- Seals the lid of a small electronics box against dust and wiping water.
- Seat: a rebate around the box's opening, 79 × 85 mm outside with 9 mm corners, 74 × 80 inside with 6.5 mm corners, 1.6 deep.
- The flat 2 mm steel lid comes down metal to metal on the rim outside the rebate.
- Four M4 screws at the corners, outside the rebate, pull the lid down.
- Opened now and then for a fuse; the seal should survive that.
- Indoors, mild detergent, no oil. 60 a year.

Since the lid stops on the rim, the rebate's depth sets the squeeze, not the fitter's hand. I choose 2 mm sheet in a 1.6 mm seat: 0.4 mm, or 20 %, at the screws. Between them the lid bows. Solid EPDM of 50 Shore A pushes back with about 0.8 MPa, or 2 N per mm of ring. Half the lid, taken as a steel beam 44 mm wide and 2 mm thick over the 85 mm between screws, then rises 5 × 2 × 85⁴ / (384 × 200,000 × 29.3) = 0.23 mm. That leaves about 0.17 mm, or 8 %, midway, and a little more as the rubber relaxes: enough against dust and wiping water, which bring no pressure. Harder rubber would lift the lid further, so I order 50 Shore A.

EPDM stands up to water and detergent and recovers after the lid has been off. The ring fills the rebate's 2.5 mm width and lies inside the screws, so no screw hole breaks the seal. At 60 a year I have it laser cut in one piece from flat sheet. That needs no die and leaves no joint to leak.

The model, in CadQuery:

```python
"""Box gasket."""

import cadquery as cq

FRAME_IN = 50
HANGER_T = 6
BOX_W = 2 * (FRAME_IN - HANGER_T)
BOX_H = 94
BOX_WALL = 7
BOX_IN_R = 6.5
GASKET_T = 2
GASKET_W = 2.5
BOX_ROOM = (BOX_W - 2 * BOX_WALL, BOX_H - 2 * BOX_WALL)
BOX_REBATE = (BOX_ROOM[0] + 2 * GASKET_W, BOX_ROOM[1] + 2 * GASKET_W, BOX_IN_R + GASKET_W)  # the lid seats on the rim outside it

room = (
    cq.Workplane("XY")
    .rect(*BOX_ROOM)
    .extrude(GASKET_T)
    .edges("|Z")
    .fillet(BOX_IN_R)
)

result = (
    cq.Workplane("XY")
    .rect(*BOX_REBATE[:2])
    .extrude(GASKET_T)
    .edges("|Z")
    .fillet(BOX_REBATE[2])
    .cut(room)
)
```
